Round a transformer relief valve stands a wall that catches the oil and passes it to one side duct. With the duct attached it turns through 360° on site. Design this wall; 3,000 a year. Heights are from the track it stands on, radii from the valve's axis.

- Base: a guide ring inside the wall, 141 mm in radius and 15.2 mm high.
- Cover: underside at 171.2 mm. It must not rest on the wall.
- Rubber seals round the outside at both ends, up to 7.2 mm from track and cover, with heels at 143.5 mm radius and lips that reach in to 141.7 mm.
- Duct: 286.2 mm wide and 121 mm high inside, centred at 89.4 mm, leading to a pipe of 197.9 mm bore.
- Lock: an M6 screw in the base, tightened to 3 N·m, presses on the outside at 10.7 mm, at any aim.

Inside pressure reaches 103 kPa. Outdoors, -40 to 80 °C, hot oil.

Between guide ring and seal heels there are 2.5 mm. A 1.5 mm sheet, rolled to 286 mm outside, leaves 0.5 mm on each side to turn. The height of 170.6 mm leaves 0.6 mm under the cover.

The blank is laser cut with its window, rolled and seam welded, which needs no large tool. Stainless steel 304 welds well and needs no paint, which the lips and the lock screw would wear. The seam lies opposite the window, so it is one unbroken weld. It has to be dressed flush outside where the lips run and the lock screw presses, and inside where the guide ring is only 0.5 mm away. The lips reach 1.3 mm inside the drum's outside, and square laser-cut ends can cut them as they slide on: so the outer edge of each end is rounded by 0.3 mm, once the seam is dressed. That leaves 1.2 mm of the sheet's thickness flat to stand on the track.

The window is as high as the duct, 121 mm, and spans 70° to each side. Seen along the duct it is 266 x 121 = 32,200 mm², a little more than the pipe's 30,800 mm².

Closed bands of 28.9 mm below and 20.7 mm above keep the drum round. The pull in them is 0.103 x 142 x 170.6 / (49.6 x 1.5) = 34 MPa on average. They don't hold their curve under it without help from the duct: that takes 0.103 x 170.6 = 17.6 N/mm outward, and the pressure on the bands themselves gives only 0.103 x 49.6 = 5.1 N/mm. So the duct's top and bottom must be welded to them along the whole window; the model still lacks the duct and these welds. The lower band also gives the lock screw plain metal at every angle, backed by the guide ring.

The part in CadQuery (millimetres):

```python
"""Drum."""

import cadquery as cq

TRAY_Z = 50.8
COVER_Z = 226
COVER_T = 4
SHEET, DRUM_R = 1.5, 143
DRUM_FLOAT = 0.6
EDGE_ROUND = 0.3  # the seal lips slide on over the outer edges
OUTLET_Z = 140.2
DUCT_H = 124
WINDOW_ANGLE = 70  # to each side of the outlet
COVER_UNDER = COVER_Z - COVER_T
DRUM_H = COVER_UNDER - DRUM_FLOAT - TRAY_Z
WINDOW_H = DUCT_H - 2 * SHEET

window = (
    cq.Workplane("XZ")
    .moveTo(DRUM_R, OUTLET_Z - TRAY_Z)
    .rect(4 * SHEET, WINDOW_H)
    .revolve(2 * WINDOW_ANGLE, (0, 0, 0), (0, 1, 0))
    .rotate((0, 0, 0), (0, 0, 1), -WINDOW_ANGLE)
)

drum = (
    cq.Workplane("XY")
    .circle(DRUM_R)
    .circle(DRUM_R - SHEET)
    .extrude(DRUM_H)
    .edges(cq.selectors.RadiusNthSelector(-1))  # the outer edge of each end
    .fillet(EDGE_ROUND)
    .rotate((0, 0, 0), (0, 0, 1), 180)
    .cut(window)
)

result = drum
```
